A 900 kg X-ray stand rolls along two ceiling rails, each an aluminium extrusion 4,250 mm long with a channel in its side. This part gives the rollers something to run on. The same part must line the channel's upper face, lower face and floor, so 900 are needed a year.

Measured from the channel's mouth, the channel is 29 mm deep, and its upper and lower faces are 47.5 mm apart. The load rollers are 40 mm in diameter and 20 mm wide, with 1 mm chamfers, and run from 3 to 23 mm deep. Side rollers 12 mm wide run on the floor. One load roller can bear 5.5 kN. Extrusion and fixing scatter take up to 0.7 mm, after which the load rollers still need 0.5 mm of clearance. The room is dry and indoors.

The contact decides the material. A roller with 18 mm of bearing width at 5.5 kN presses on a flat steel face with about 750 MPa, which would dent a soft aluminium channel. Hardened spring steel strip bears it, and comes flat and ready to use. It is only cut to length, and its running face oiled.

Two strips of 3 mm leave 47.5 − 6 − 40 = 1.5 mm, or 0.8 mm after the scatter. The next millimetre of thickness would leave nothing. The channel backs the strip over its whole length, so it can be bonded and needs no stiffness of its own.

At 24 mm wide it reaches 2 mm past the load roller on each side, and more than covers the side roller. One section thus serves all three faces. It has no holes, so no screw head or hole edge lies in a roller's path. One piece runs the full 4,250 mm, without a joint for the rollers to cross.

CAD program (CadQuery, mm):

```python
"""Ceiling track."""

import cadquery as cq

TRACK_T, TRACK_W = 3, 24
RAIL_LENGTH = 4250

result = cq.Workplane("XY").box(
    RAIL_LENGTH, TRACK_W, TRACK_T, centered=(True, True, False)
)
```
